Where a survey drone's battery hatch ends, the fuselage crown has a free edge. This part supports that edge, carries the hatch's rear seal and receives its two screws.

Coordinates: x from the centre plane, y aft, z up from the floor, in mm. In side view the opening's rear edge runs from (483, 340) to (522, 431). Skin and hatch are both 1.2 thick; there the body has a half width of 130, a crown at z 398 and its widest line at z 244. Side ledges end 346 along the sill, which starts at (130, 264) and rises to (483, 340). The M4 screws stand square to the skin at x ±59, y 483, and are opened daily. The seal is sponge, 5 wide and 2 thick.

Battery packs slide out beneath; their tops lie at z 353. Suction on the hatch pulls each screw with about 15 N, and hands lean on the crown's edge. Build rate: 150 a year.

This is a curved ledge, a stiffener and two screw seats in one place. As a single sintered nylon piece it needs no mould and no fitting of separate blocks.

The ledge is 2.4 mm thick and reaches 8 mm under the fuselage skin and 9 mm under the hatch. A groove 1.25 mm deep holds the 2 mm sponge. With the hatch down, 1.4 mm remains, so the seal is squeezed by 0.6 mm.

Hands on the free crown are the harder load. Behind the opening a cross rib about 17 mm deep and 6 mm thick stiffens it, and still passes above the packs.

Nylon threads would wear under daily use. The two 12 mm bosses therefore have 5 mm holes for heat-set M4 inserts. Pads join the bosses to the ledge, and the middle between them is left open to save mass.

CAD program (FreeCAD, mm):

```python
"""Hatch sill."""

import math
import FreeCAD as App
import Part
from FreeCAD import Vector

WALL = 1.2  # fuselage, hatches, tail cone and booms
BOND = 0.15  # glue line
FUSELAGE = ((6, 9, 223, 241, 232, 2, 2), (40, 34, 208, 279, 231, 2, 2.2), (100, 65, 190, 319, 229, 2.1, 2.3),
            (200, 100, 172, 358, 230, 2.2, 2.4), (320, 123, 166, 385, 235, 2.3, 2.5), (450, 130, 168, 398, 243, 2.3, 2.5),
            (600, 127, 176, 399, 251, 2.3, 2.5), (760, 117, 186, 392, 261, 2.3, 2.5), (920, 99, 199, 381, 273, 2.3, 2.5),
            (1070, 77, 216, 367, 286, 2.2, 2.3), (1220, 58, 236, 353, 295, 2.1, 2.1), (1400, 44, 254, 342, 298, 2, 2),
            (1600, 37, 264, 338, 301, 2, 2), (1765, 34, 268, 336, 302, 2, 2))
CABIN_HATCH = ((52, 345), (130, 264), (483, 340), (522, 431))  # side view: front edge, sill, rear edge
HATCH_CORNER = 16
LEDGE, SEAL = (-8, 9), (2, 7)  # across a hatch's edge, from outside in: the ledge under it, and its sponge seal
LEDGE_THICK = 2.4
GROOVE = 1.25
LONGERON = (14, 346)  # along the sill; arches carry the ledge on over the crown
HATCH_SCREW = (59, 483)  # x, y


def slab(x, y, z, r=0):
    """A box between limits; r rounds the edges that run along z."""
    box = Part.makeBox(x[1] - x[0], y[1] - y[0], z[1] - z[0], Vector(x[0], y[0], z[0]))
    return box.makeFillet(r, [e for e in box.Edges if e.BoundBox.ZLength > 1]) if r else box


def peg(d, a, b):
    return Part.makeCylinder(d / 2, (b - a).Length, a, b - a)


def fair(rows):
    """Natural cubic splines through a table of lines: the knots, and the row at any place between them."""
    knots = [0]
    for a, b in zip(rows, rows[1:]):
        knots.append(knots[-1] + math.dist(a[:2], b[:2]))
    steps, count, bends = [b - a for a, b in zip(knots, knots[1:])], len(rows), []
    for column in zip(*rows):
        lead, rest, m = [0] * count, [0] * count, [0] * count
        for i in range(1, count - 1):
            pivot = 2 * (steps[i - 1] + steps[i]) - steps[i - 1] * lead[i - 1]
            kink = (column[i + 1] - column[i]) / steps[i] - (column[i] - column[i - 1]) / steps[i - 1]
            lead[i], rest[i] = steps[i] / pivot, (6 * kink - steps[i - 1] * rest[i - 1]) / pivot
        for i in range(count - 2, 0, -1):
            m[i] = rest[i] - lead[i] * m[i + 1]
        bends.append(m)

    def row(s):
        i = min(max(sum(k <= s for k in knots) - 1, 0), count - 2)
        b = (s - knots[i]) / steps[i]
        a = 1 - b
        return [a * p + b * q + ((a ** 3 - a) * m[i] + (b ** 3 - b) * m[i + 1]) * steps[i] ** 2 / 6
                for p, q, m in zip(rows[i], rows[i + 1], bends)]
    return knots, row


KNOTS, fuselage_row = fair(FUSELAGE)


def solve(rising, target, low, high):
    for _ in range(26):
        middle = (low + high) / 2
        low, high = (middle, high) if rising(middle) < target else (low, middle)
    return (low + high) / 2


def station(y):
    return solve(lambda s: fuselage_row(s)[0], y, -8, KNOTS[-1] + 8)


def surface(s, t):
    y, half, belly, crown, widest, above, below = fuselage_row(s)
    c, u = math.cos(t), math.sin(t)
    n, high = (above, crown - widest) if u > 0 else (below, widest - belly)
    r = (abs(c) ** n + abs(u) ** n) ** (-1 / n)
    return half * r * c, y, widest + high * r * u


def skin_point(y, t, inset=0):
    """The point at y that lies inset under the skin, at angle t above the widest line; and the outward normal."""
    s = station(y)
    for _ in range(4 if inset else 1):
        p = surface(s, t)
        a = [(q - o) / 0.01 for q, o in zip(surface(s + 0.01, t), p)]
        b = [q - o for q, o in zip(surface(s, t + 0.001), surface(s, t - 0.001))]
        n = (a[1] * b[2] - a[2] * b[1], a[2] * b[0] - a[0] * b[2], a[0] * b[1] - a[1] * b[0])
        size = math.hypot(*n)
        n = [v / size for v in n]
        s += (y - p[1] + inset * n[1]) / a[1]
    return (p[0] - inset * n[0], y, p[2] - inset * n[2]), n


def top_at(x, y):
    """As skin_point, but at a given x instead of an angle, on the crown."""
    return skin_point(y, solve(lambda t: -skin_point(y, t)[0][0], -x, 0, math.pi / 2))


def ring_points(y, inset):
    """Forty points at even steps round the section, from its right-hand side."""
    turns = [math.pi * (k / 120 - 0.5) for k in range(121)]
    s = station(y)
    fine = [surface(s, t) for t in turns]
    run = [0]
    for a, b in zip(fine, fine[1:]):
        run.append(run[-1] + math.dist(a, b))
    half = []
    for k in range(21):
        s = run[-1] * k / 20
        i = min(sum(r <= s for r in run), 120) - 1
        t = turns[i] + math.pi / 120 * (s - run[i]) / (run[i + 1] - run[i])
        half.append(skin_point(y, t, inset)[0])
    points = half + [(-x, y, z) for x, _, z in half[-2:0:-1]]
    return points[30:] + points[:30]


def ring(points):
    curve = Part.BSplineCurve()
    curve.interpolate(Points=[Vector(*p) for p in points], PeriodicFlag=True,
                      Parameters=[float(k) for k in range(len(points) + 1)])
    return Part.Wire([curve.toShape()])


def hull(y0, y1, inset=0):
    """The solid inside the skin, less inset, from y0 to y1."""
    first, last = station(y0), station(y1)
    marks = [first, *(k for k in KNOTS if first + 9 < k < last - 9), last]
    parts = [max(3, math.ceil((b - a) / 60)) for a, b in zip(marks, marks[1:])]
    places = [fuselage_row(a + (b - a) * k / n)[0] for a, b, n in zip(marks, marks[1:], parts) for k in range(n)]
    return Part.makeLoft([ring(ring_points(y, inset)) for y in (y0, *places[1:], y1)], True, False, False, 8)


LINING = WALL + BOND


def sill_at(outline):
    """Frame of a hatch's sill: Y along it, Z out of the cabin."""
    (y0, z0), (y1, z1) = outline[1:3]
    return App.Placement(Vector(0, y0, z0), App.Rotation(Vector(1, 0, 0), math.degrees(math.atan2(z1 - z0, y1 - y0))))


def hatch_view(outline, gap):
    """Side view of a hatch, with its edge moved inwards by gap."""
    points = [Vector(-400, y, z) for y, z in (*outline, (outline[0][0], 450))]
    corners = []
    for i, p in enumerate(points):
        back = (points[i - 1] - p).normalize()
        ahead = (points[(i + 1) % len(points)] - p).normalize()
        sine = back.cross(ahead).Length
        inward = (back + ahead) * (1 / sine)
        corner = p + inward * gap
        if i in (1, 2):  # the ends of the sill are rounded
            r = HATCH_CORNER - gap
            reach = r * (1 + back.dot(ahead)) / sine
            middle = p + inward * (HATCH_CORNER - r / inward.Length)
            corners.append((corner + back * reach, middle, corner + ahead * reach))
        else:
            corners.append((corner,))
    edges = []
    for a, b in zip(corners, corners[1:] + corners[:1]):
        if len(a) == 3:
            edges.append(Part.Arc(*a).toShape())
        edges.append(Part.LineSegment(a[-1], b[0]).toShape())
    return Part.Face(Part.Wire(edges))


def edge_band(outline, across):
    """What lies between two lines that run round a hatch's edge."""
    outer, inner = (hatch_view(outline, gap).extrude(Vector(800, 0, 0)) for gap in across)
    return outer.cut(inner)


def seal_groove(outline, y0, y1):
    return edge_band(outline, (SEAL[0] - 0.2, SEAL[1] + 0.2)).cut(hull(y0 - 3, y1 + 3, LINING + GROOVE))


def lining(y0, y1, thick, limit):
    """A patch that lies against the inside of the fuselage."""
    return hull(y0, y1, LINING).cut(hull(y0 - 1, y1 + 1, LINING + thick)).common(limit)


def arch(outline, y0, y1, patch):
    """The ledge under a hatch's rear edge, from one longeron to the other."""
    beyond = slab((-200, 200), (LONGERON[1] + BOND, 600), (-20, 200)).transformed(sill_at(outline).toMatrix())
    limit = edge_band(outline, LEDGE).common(beyond)
    return lining(y0, y1, LEDGE_THICK, limit.fuse(patch).removeSplitter()).cut(seal_groove(outline, y0, y1))


y0, y1 = 460, 523
patch = slab((-72, 72), (474, 520), (362, 410)).cut(slab((-46, 46), (y0, 497), (350, 420), 10))
sill = arch(CABIN_HATCH, y0, y1, patch)
rim = hull(515, 521, LINING + 0.1).cut(hull(514, 522, LINING + 17))
sill = sill.fuse(rim.common(slab((-71, 71), (514, 522), (364, 410)))).removeSplitter()

# bosses under the skin, with the holes for heat-set inserts
d, length = 5, 6
inside = hull(y0 - 2, y1 + 2, LINING + 0.3)
(x, y, z), normal = top_at(*HATCH_SCREW)
for side in (1, -1):
    at = Vector(side * x, y, z)
    out = Vector(side * normal[0], normal[1], normal[2])
    sill = sill.fuse(peg(2.4 * d, at, at - out * (length + 4)).common(inside)).removeSplitter()
    sill = sill.cut(peg(d, at + out, at - out * (length + 5)))

result = sill.removeSplitter()
Part.show(result)
```
